Where the rod leaves an air cylinder, air must stay in and dust must stay out. One part does both.

Positions from the cap's outer face, z = 0:
- Rod: polished stainless steel, 12 mm, sliding both ways at up to 500 mm/s. It is pushed in from inside at assembly; its end is 11 mm across and widens at 30 degrees. Four spanner flats, 10 mm across, start at that end and after 4 mm run out at 30 degrees too.
- Cap: a mouth of 14.5 mm down to z = 1.2, then a gland of 16.5 mm to z = 5.5.
- A bronze bush closes the gland at z = 5.5. Until it is pressed in, the gland is open from inside.
- Up to 10 bar from inside, proof 15 bar. The air is filtered but carries no oil.
- -20 to 80 °C, indoor dust.
- Nothing may stand out of the cap's face.
- 20,000 a year.

Pressure comes from one side only, so a U-ring with its lips toward the air suits: the air itself presses them on. It is injection moulded in polyurethane of 90 Shore A, which resists wear well, but not on a bare rod: as the air brings no oil, lips and rod are greased at assembly. The gate is on the back of the heel, away from the sealing edges.

The inner lip stands 0.3 mm into the rod and the outer lip 0.3 mm into the gland wall, so both seal before pressure builds up. Free, the inner lip is 11.4 mm across, so the 11 mm rod end slips under it and opens it without cutting. Over the flats the lip sinks in, and their run-outs lift it again at 30 degrees.

The heel is 16.3 mm across and rests on the step behind the 14.5 mm mouth, which holds the seal against the air. A wiper fills the mouth and stands 0.25 mm into the rod. It starts 0.1 mm inside the cap's face. The outer lip ends at z = 5.2, short of the bush.

The model, in CadQuery:

```python
"""Rod seal. A U-ring whose lips face the air, with a wiper that fills the cap's mouth. The cap's outer face is z = 0."""

import cadquery as cq

MOUTH_D, MOUTH_L = 14.5, 1.2
GLAND_D = 16.5  # open from inside; the bush closes it
LIP_PRESS, LIP_T = 0.3, 0.65  # how far a lip stands into what it seals on, and its thickness
LIP_BACK, LIP_BACK_L = 0.2, 0.4  # beyond its sealing edge a lip falls back to its end
WIPER_PRESS, WIPER_T = 0.25, 0.6
HEEL_L, INNER_LIP_L, OUTER_LIP_L, SEAL_PLAY = 1.8, 1.9, 2.2, 0.1
ROD_D = 12

rod, gland, root = ROD_D / 2, GLAND_D / 2, MOUTH_L + HEEL_L
inner, outer, middle = rod - LIP_PRESS, gland + LIP_PRESS, (rod + gland) / 2
inner_end, outer_end, hollow = root + INNER_LIP_L, root + OUTER_LIP_L, (gland - rod) / 2 - SEAL_PLAY - LIP_T
seal = (
    cq.Workplane("XZ")
    .polyline([
        (middle - hollow, root + hollow), (inner + LIP_BACK + LIP_T, inner_end), (inner + LIP_BACK, inner_end), (inner, inner_end - LIP_BACK_L),
        (rod + SEAL_PLAY, root), (rod + SEAL_PLAY, MOUTH_L), (rod - WIPER_PRESS, SEAL_PLAY), (rod + WIPER_T, SEAL_PLAY),
        (MOUTH_D / 2 - SEAL_PLAY, WIPER_T), (MOUTH_D / 2 - SEAL_PLAY, MOUTH_L), (gland - SEAL_PLAY, MOUTH_L), (gland - SEAL_PLAY, root),
        (outer, outer_end - LIP_BACK_L), (outer - LIP_BACK, outer_end), (outer - LIP_BACK - LIP_T, outer_end), (middle + hollow, root + hollow),
    ])
    .threePointArc((middle, root + SEAL_PLAY), (middle - hollow, root + hollow))
    .close()
    .revolve(360, (0, 0), (0, 1))
)

result = seal
```
